A robot's hand turns round this fixed post, which also passes vacuum to it and lets two 2.5 mm cables with 9.5 mm plugs through. Heights are from its seat in the link, 40 mm wide and 1 deep, with four M3 screws from below on a 33 mm circle. The cables come in sideways at the seat. A tube's M3 barb enters at 10 mm. From 15 to 20.5 the post passes a 26.5 mm hole. The hand's bore is 26 mm from 22 to 32.3, then 24 mm up to 37; its vacuum port is at 30.4, at 0.7 bar below air. Two 17 × 26 × 5 bearings sit at 37–42 and 58–63, a motor bridge with a 3 × 6 key at 70–78, and an M17 × 1 nut, 5 mm high, above. The hand brings 2.8 N m of bending, the motor 3 N m of torque. Yearly need: 150.

Seals, bearings and bridge all run on one axis, so the post is turned from stainless 303 bar, 83.5 mm long. A 12.2 mm bore takes the cables, and a slot 10 mm wide through one side of the foot leads them in. Beside the first cable the second plug needs 9.5 + 2.5 = 12 mm, which a 10 mm bore would miss by 2 mm. The slot leaves only 6.5 mm above the link's floor, too low for a plug. So both plugs go up the bore from below before the post is set on its seat; the slot is open underneath and drops over the cables, and the four screws follow. To change a cable, the post is unscrewed and lifted again.

Vacuum can't share that bore. It rises in a 3.3 mm hole drilled from below, plugged at the foot, and leaves by a cross hole into a ring channel at 30.4 mm. The hole stands 8.8 mm from the axis, where its plug's M4 thread leaves 0.7 mm to the bore.

An O-ring of 1.5 mm cord sits on each side of the channel, in grooves that leave 1.35 mm to the hand's bore: a squeeze of a tenth. The post steps from 25.8 to 23.8 mm at the channel, so the upper ring passes the port without touching it when the hand is fitted.

The journals are 17.01 mm for a light press. Even if the thin 17/12.2 mm section took all the bending, it would see 2,800 / 354 = 7.9 MPa. The wall is thinnest under the keyway, at 0.6 mm; there the motor's torque makes a shear of about 3,000 / (2 × 167 × 0.6) = 15 MPa, with 167 mm² inside the middle of the wall. The foot is 6 mm thick, for the M3 threads.

The part in FreeCAD (millimetres):

```python
"""Wrist post."""

import math
import FreeCAD as App
import Part
from FreeCAD import Vector

LINK_FLOOR = 5
PILOT = 1
L3_Z0 = 584
WRIST_WINDOW = (10, 7.5)
WRIST_BORE = 12.2  # a 9.5 mm plug passes beside a 2.5 mm cable
SEAT3_Z = L3_Z0 + LINK_FLOOR - PILOT
WRIST_KEY = (3, 6, 661.5)
KEY_DEPTH = {2: (1.2, 1), 3: (1.8, 1.4), 4: (2.5, 1.8)}  # in the shaft, in the hub
HOLDER_Z0 = 610
HOLDER_H = 16
UNION_DS = (26, 24)
UNION_SEAL_ZS = (614.5, 622.2)
SEAL_DEPTH = 1.35
UNION_Z, UNION_CHANNEL, UNION_PORT_R, UNION_PORT_ANGLE, WRIST_BARB_Z = 618.4, 22, 8.8, 105, 598
WRIST_FOOT_R = 20
WRIST_FOOT_H = 6
WRIST_SCREW_R = 16.5
YAW_Z0 = HOLDER_Z0 + HOLDER_H
YAW_Z1 = 650
BRIDGE_Z0 = 658
BRIDGE_T = 8
BRIDGE_Z1 = BRIDGE_Z0 + BRIDGE_T
TAP_DRILL = {2.5: 2.05, 3: 2.5, 4: 3.3, 5: 4.2, 6: 5.0}
BEARINGS = {"HK0608": (6, 10, 8), "688": (8, 16, 5), "626": (6, 19, 6), "708": (8, 22, 7), "71803": (17, 26, 5), "71804": (20, 32, 7), "6807": (35, 47, 7), "71812": (60, 78, 10)}
LEAD_IN = 0.4
TIGHT, SLIP = 0.01, 0.03  # the interference of a bearing's seat; the play of a wheel or nut that slides on


def polar(r, angle):
    return r * math.cos(math.radians(angle)), r * math.sin(math.radians(angle))


def ring_of(r, count, first=0):
    return [polar(r, first + 360 * k / count) for k in range(count)]


def section(*corners):
    """Half section for a revolve about z, from corners (diameter, z) or (diameter, z, chamfer)."""
    points, flat = [], [Vector(c[0] / 2, 0, c[1]) for c in corners]
    for k, corner in enumerate(corners):
        near = flat[k - 1], flat[(k + 1) % len(flat)]
        points += [flat[k] + (p - flat[k]).normalize() * corner[2] for p in near] if len(corner) > 2 else [flat[k]]
    return Part.Face(Part.makePolygon(points + [points[0]]))


def radial_hole(d, depth, r, angle, z):
    """A hole toward the axis, its depth measured from radius r."""
    outward = Vector(*polar(1, angle), 0)
    return Part.makeCylinder(d / 2, depth + 1, outward * (r - depth) + Vector(0, 0, z), outward)


def shaft_keyway(d, key, z0):
    width, length, z = key
    x, r, mid = d / 2 - KEY_DEPTH[width][0], width / 2, z - z0
    low, high = mid - length / 2 + r, mid + length / 2 - r
    a, b, c, e = Vector(x, -r, low), Vector(x, r, low), Vector(x, r, high), Vector(x, -r, high)
    seat = Part.Wire([
        Part.Arc(a, Vector(x, 0, low - r), b).toShape(),
        Part.LineSegment(b, c).toShape(),
        Part.Arc(c, Vector(x, 0, high + r), e).toShape(),
        Part.LineSegment(e, a).toShape(),
    ])
    return Part.Face(seat).extrude(Vector(width, 0, 0))


def cable_window(reach, width, height):
    """A slot under a post's foot, from its bore toward -x."""
    return Part.makeBox(reach + 1, width, height, Vector(-reach - 1, -width / 2, 0))


WRIST_POST_Z1, SEAL_FLOORS = BRIDGE_Z1 + 5.5, [d - 2 * SEAL_DEPTH for d in UNION_DS]  # the seals are greased, and squeezed by a tenth

journal, foot, (neck, head) = BEARINGS["71803"][0] + TIGHT, 2 * WRIST_FOOT_R - 0.04, (d - 0.2 for d in UNION_DS)
height, seat, bearings, port, low, high = (z - SEAT3_Z for z in (WRIST_POST_Z1, YAW_Z0 - PILOT, YAW_Z1 + PILOT, UNION_Z, *UNION_SEAL_ZS))
floors = ((low, neck, SEAL_FLOORS[0], neck), (port, neck, UNION_CHANNEL, head), (high, head, SEAL_FLOORS[1], head))  # seal, vacuum, seal
grooves = [c for z, under, floor, over in floors for c in ((under, z - 1), (floor, z - 1), (floor, z + 1), (over, z + 1))]

post = section((WRIST_BORE, 0), (foot, 0, LEAD_IN), (foot, WRIST_FOOT_H, LEAD_IN), (neck, WRIST_FOOT_H), *grooves, (head, seat - 0.5, LEAD_IN), (19.4, seat - 0.5), (19.4, seat),
               (journal, seat), (journal, bearings), (17 - SLIP, bearings), (17 - SLIP, height, 0.7), (WRIST_BORE, height, 0.6)).revolve(Vector(0, 0, 0), Vector(0, 0, 1), 360)
post = post.cut(cable_window(WRIST_FOOT_R, *WRIST_WINDOW))
post = post.cut(shaft_keyway(17, WRIST_KEY, SEAT3_Z))
for x, y in ring_of(WRIST_SCREW_R, 4, 45):
    post = post.cut(Part.makeCylinder(1.5, WRIST_FOOT_H, Vector(x, y, 0)))

x, y = polar(UNION_PORT_R, UNION_PORT_ANGLE)
core = TAP_DRILL[4]
drill = Part.makeCylinder(core / 2, port + 1.5, Vector(x, y, 0))
tip = Part.makeCone(core / 2, 0, 0.3 * core, Vector(x, y, port + 1.5))
post = post.cut(drill.fuse(tip))
post = post.cut(Part.makeCylinder(2, 5.5, Vector(x, y, 0)))  # thread for the plug

# M3 thread for the barb, open into the drilled port
post = post.cut(radial_hole(3, 3.5, neck / 2, UNION_PORT_ANGLE, WRIST_BARB_Z - SEAT3_Z))
post = post.cut(radial_hole(1.8, neck / 2 - UNION_PORT_R, neck / 2, UNION_PORT_ANGLE, port))

result = post.removeSplitter()
Part.show(result)
```
